Inside a reception robot's body, two circuit boards need a shelf, and the tall plastic front cover needs something to lean on when a guest pushes it. One part should do both.

Datum: the robot's axis and the shelf's top face; y points back. Four columns, 20 × 20, stand at (±65, ±55), so their inner faces are 110 mm apart. M4 screws come through them sideways, 16 mm below the datum. The boards are 100 × 78 with holes on 88 × 68, centred at y = ±42. They sit on press-in standoffs that need 4.2 mm holes.

At this height the front cover's inner face is an arc of radius 152 about the axis, and it leans back 5.3°. Sensor cables run behind its middle, so stay clear between x = ±25. Support it near x = ±38 through our stock push-on rubber noses, which grip a 2 mm edge and stand 3 mm ahead of it. A push here reaches 40 N before the robot tips. 300 a year.

The rubber noses grip a 2 mm edge, and 2 mm sheet is enough for the rest too. I cut the shelf from 5052-H32 aluminium, which folds without cracking, and bend two sides down.

It is 110 wide over the flanges, to fit between the columns, and 172 long, which holds both boards end to end. The flanges are 26 deep. They stiffen the shelf and carry the column screws 16 mm below the top, in 5.4 mm holes for M4 clinch nuts, so nobody has to hold a nut inside.

Two flat prongs, 20 wide at x = ±38, run forward to the cover and leave 56 mm between them for the cables. Their ends are cut square to the curved cover, so each nose meets it flat, and stop 3 mm short of it. A guest can push right over one prong, which then takes all 40 N, or 40 / (20 × 2) = 1 MPa along its length. The cover leans back 5.3° and its curve stands 14.5° askew there, so it also presses the nose 40 × tan 5.3° = 3.7 N down and 40 × tan 14.5° = 10.3 N sideways, 61 mm ahead of the shelf's edge. That bends the prong with 3.7 × 61 / (20 × 2² / 6) = 17 MPa and 10.3 × 61 / (2 × 20² / 6) = 4.7 MPa. Together they make 23 MPa, far below the 160 MPa at which this sheet yields.

The model, in FreeCAD:

```python
"""Upper shelf."""

import math
import FreeCAD as App
import Part
from FreeCAD import Vector

FOOT_R, FOOT_Z, CONE = 200, 35, 5.3
SKIN = 3
UPRIGHT, UPRIGHT_X, UPRIGHT_Y = 20, 65, 55
SHEET, SHELF_L, SHELF_Z, SHELF_FLANGE, SHELF_SCREW = 2, 172, (280, 520), 26, 16
PRONG_X, PRONG_W, EDGE_TRIM = 38, 20, (20, 6, 9)  # each shelf bears on the front panel with two prongs
BOARD_HOLES = (88, 68)
BOARD_Y = 42


def sin(degrees):
    return math.sin(math.radians(degrees))


def cos(degrees):
    return math.cos(math.radians(degrees))


def tan(degrees):
    return math.tan(math.radians(degrees))


def corners(width, height):
    """The four corners of a centred hole pattern."""
    return [(x * width / 2, y * height / 2) for x in (-1, 1) for y in (-1, 1)]


def cone_r(z):
    return FOOT_R - (z - FOOT_Z) * tan(CONE)


CLINCH_HOLE = {4: 5.4, 5: 6.4}
STANDOFF_HOLE = 4.2


def bent(width, length, height, thickness):
    """A strip bent at right angles into a channel, inner radius one thickness."""
    def block(inset, radius):
        box = Part.makeBox(width - 2 * inset, length, height - inset,
                           Vector(inset - width / 2, -length / 2, -height))
        bends = [e for e in box.Edges
                 if abs(e.CenterOfMass.y) < 0.01 and abs(e.CenterOfMass.z + inset) < 0.01
                 and abs(e.CenterOfMass.x) > 0.01]
        return box.makeFillet(radius, bends)

    return block(0, 2 * thickness).cut(block(thickness, thickness))


SHELF_X = UPRIGHT_X - UPRIGHT / 2
SHELF_POSTS = [(x, s * BOARD_Y + y) for s in (-1, 1) for x, y in corners(*BOARD_HOLES)]


def prong_tip(z, x):
    """Where a shelf's prong ends at x, square to the front panel."""
    inside = cone_r(z - SHEET / 2) - SKIN
    angle = math.degrees(math.asin(PRONG_X / inside))
    return (x * sin(angle) - (inside - EDGE_TRIM[1] / 2)) / cos(angle)


z = SHELF_Z[1]

x1, x2 = PRONG_X - PRONG_W / 2, PRONG_X + PRONG_W / 2
outline = Part.makePolygon([
    Vector(x1, 0, -SHEET),
    Vector(x1, prong_tip(z, x1), -SHEET),
    Vector(x2, prong_tip(z, x2), -SHEET),
    Vector(x2, 0, -SHEET),
    Vector(x1, 0, -SHEET),
])
prong = Part.Face(outline).extrude(Vector(0, 0, SHEET))
tip_edges = [e for e in prong.Edges
             if e.BoundBox.ZLength > SHEET / 2 and e.CenterOfMass.y < -SHELF_L / 2]
prong = prong.makeFillet(1.5, tip_edges)

shelf = bent(2 * SHELF_X, SHELF_L, SHELF_FLANGE, SHEET)
shelf = shelf.multiFuse([prong, prong.mirror(Vector(0, 0, 0), Vector(1, 0, 0))]).removeSplitter()

holes = [Part.makeCylinder(STANDOFF_HOLE / 2, 4 * SHEET, Vector(x, y, -2 * SHEET))
         for x, y in SHELF_POSTS]
holes += [Part.makeCylinder(CLINCH_HOLE[4] / 2, 2 * SHELF_X + 2,
                            Vector(-SHELF_X - 1, s * UPRIGHT_Y, -SHELF_SCREW), Vector(1, 0, 0))
          for s in (-1, 1)]
shelf = shelf.cut(holes)

result = shelf
Part.show(result)
```
